On top of a robot's lift carriage stands a low box that shields the linear rails. I need its front and right wall.

Datum: column axis, z = 0 at the box's foot. The rear wall exists: 140 mm high, inner face at y = 126.5, right end at x = 128. Your piece is held there and nowhere else. On the left another wall ends at x = -78, y = -110; you needn't touch it.

The column's head passes up and down inside. Its lid reaches x = ±112 and y = -102, and screw heads reach y = -105 between x = -38 and 38. Outside, stay within x = 132 and y = -131.

A grease gun with a 10 mm nozzle must get in from the front, high up on the right. No working load; the lift runs at 400 mm/s. Twelve a year.

Two walls at a corner make one bent sheet. It rides on a lift and hangs from one welded edge, so I keep it light: 1.9 mm 5052, laser cut, with a single bend that also stiffens it.

The right wall runs from the rear wall forward along x = 128. The front starts at x = -56, y = -110, in line with the neighbouring wall, with a gap of 22 mm to it. From there it leans out by 5° to y = -126 at the corner. Its inner face clears the column's lid by 6 mm and the screw heads by 4 mm at the tightest place.

The height is 140 mm, level with the rear wall.

A 13 mm hole near x = 94, z = 125 lets the grease gun's nozzle in.

CAD program (CadQuery, mm):

```python
"""Head box front. The head box stands on the lift carriage, and shields the linear rails. Its foot, z = 0 in the brief, lies on z = 150 here."""

import math

import cadquery as cq

SHEET = 1.9
PLATE_13 = 12.7
COLUMN = (203.2, 152.4)
COLUMN_FACE = COLUMN[1] / 2
BLOCK_TOP = 40
RAIL_SEAT = 0.5  # milled into the tube, so that both rails lie in one plane
RAIL_FACE = COLUMN_FACE - RAIL_SEAT
CARRIAGE_FACE = RAIL_FACE + BLOCK_TOP
CARRIAGE_HALF = CARRIAGE_FACE + PLATE_13
HOOD_TOP = 150
HEAD_BOX_TOP = 290
HEAD_BOX_RIGHT = 128
HEAD_BOX_GAP = (-78, -56)
HEAD_BOX_FRONT = (-110, -126)
BEND_RADIUS = 2  # inside

# The front slants; the side runs straight back from its right end.
slant = math.atan2(HEAD_BOX_FRONT[1] - HEAD_BOX_FRONT[0], HEAD_BOX_RIGHT - HEAD_BOX_GAP[1])
side_end = CARRIAGE_HALF - SHEET
outer_corner = (HEAD_BOX_RIGHT, HEAD_BOX_FRONT[1])
inner_corner = (
    HEAD_BOX_RIGHT - SHEET,
    HEAD_BOX_FRONT[1] + SHEET / math.cos(slant) - SHEET * math.tan(slant),
)
mid_height = (HOOD_TOP + HEAD_BOX_TOP) / 2

wall = (
    cq.Workplane("XY", origin=(0, 0, HOOD_TOP))
    .polyline(
        [
            (HEAD_BOX_GAP[1], HEAD_BOX_FRONT[0]),
            outer_corner,
            (HEAD_BOX_RIGHT, side_end),
            (HEAD_BOX_RIGHT - SHEET, side_end),
            inner_corner,
            (HEAD_BOX_GAP[1] - SHEET * math.sin(slant), HEAD_BOX_FRONT[0] + SHEET * math.cos(slant)),
        ]
    )
    .close()
    .extrude(HEAD_BOX_TOP - HOOD_TOP)
)
wall = wall.edges("|Z").edges(cq.selectors.NearestToPointSelector((*inner_corner, mid_height))).fillet(BEND_RADIUS)
wall = wall.edges("|Z").edges(cq.selectors.NearestToPointSelector((*outer_corner, mid_height))).fillet(BEND_RADIUS + SHEET)

result = (
    wall.faces("%PLANE")
    .faces("<Y")
    .workplane(centerOption="CenterOfMass")
    .pushPoints([(60, 55)])
    .hole(13, SHEET)  # for the grease gun
)
```
